Between the tiers of a battery core, and at its two ends, bare metal links face each other or the parts beyond, at up to 42 V. A sheet is needed to part them, four to a pack and 120,000 a year. The core follows a circle of 44.05 mm radius with the crown sunk about 1 mm right across the top, to 35° either side, and back on the circle at 39°, and is wrapped in a thin sleeve. Three screw ports, 5.2 mm wide, run past it at 0 and ±144° from the top and reach in to 38.4 mm from the axis. Wires and 6 mm wide solder tabs pass along it at ±36, ±72, ±108 and 180°, from 39.1 mm outward. The stack is pressed together with 200 N and can reach 60 °C. Each sheet adds to the pack's length.

Fibre paper 0.5 mm thick is enough at 42 V, stands the heat and the squeeze, and costs the pack only 2 mm of length for all four. It is cut with a steel-rule die, which suits this many simple flat sheets.

The sheet follows the core's outline but stays 0.1 mm inside it, so that it does not push the sleeve out. Three notches, 6.3 mm wide, clear the screw ports by 0.55 mm a side and leave room for the sleeve between.

Seven square notches, 7.4 mm wide, start 38.8 mm from the axis and let the tabs and wires by, with 0.7 mm either side of a tab. Their inner corners have a 0.6 mm radius, so the paper does not tear from there. The middle is left whole, because that is where the links are.

The model, in CadQuery:

```python
"""Tier insulator."""

from math import cos, radians, sin
import cadquery as cq

SHELL_R = 46
CROWN_DROP, CROWN_AT, CREASE_AT = 1, 35, 39
PORT_R, PORT_D, PORT_AT = 41, 5.2, (0, 144, -144)  # screw ports
SHELL_WALL = 1.5
PAPER_T = 0.5
SLEEVE_T = 0.15
CORE_PLAY = 0.3  # between the sleeved holders and the shell's bore and ports
CORE_R = SHELL_R - SHELL_WALL - CORE_PLAY - SLEEVE_T
LINK_T = 0.3
TAB_W = 6
TAB_R = 39.1
LANE_R = TAB_R - LINK_T
WIRE_AT = (36, 72, 108, 180, -36, -72, -108)


def polar(r, angle):
    return r * sin(radians(angle)), r * cos(radians(angle))


def outline(r):
    """The pack's section: a circle with a sunk crown between two creases."""
    crown = r * (1 - CROWN_DROP / SHELL_R)
    return (
        cq.Workplane("XY")
        .moveTo(*polar(r, CREASE_AT))
        .threePointArc((0, -r), polar(r, -CREASE_AT))
        .lineTo(*polar(crown, -CROWN_AT))
        .threePointArc((0, crown), polar(crown, CROWN_AT))
        .close()
    )


r = CORE_R - 0.1
thick = PAPER_T
port_w = PORT_D + 2 * (CORE_PLAY + SLEEVE_T + 0.1)

# Round-ended slot that runs outward from the port circle
slot = (
    cq.Workplane("XY")
    .center(0, PORT_R + 2 + 2)
    .slot2D(8 + port_w, port_w, 90)
    .extrude(thick)
) if False else (
    cq.Workplane("XY")
    .center(0, PORT_R + 2)
    .slot2D(4 + port_w, port_w, 90)
    .extrude(thick)
)

# Square-ended strip that runs outward, its inner corners rounded
spoke = (
    cq.Workplane("XY")
    .box(TAB_W + 1.4, SHELL_R + 1.5 - LANE_R, thick, centered=(True, False, False))
    .edges("|Z and <Y")
    .fillet(0.6)
    .translate((0, LANE_R, 0))
)

sheet = outline(r).extrude(thick)
for angle in PORT_AT:
    sheet = sheet.cut(slot.rotate((0, 0, 0), (0, 0, 1), -angle))
for angle in WIRE_AT:
    sheet = sheet.cut(spoke.rotate((0, 0, 0), (0, 0, 1), -angle))

result = sheet
```
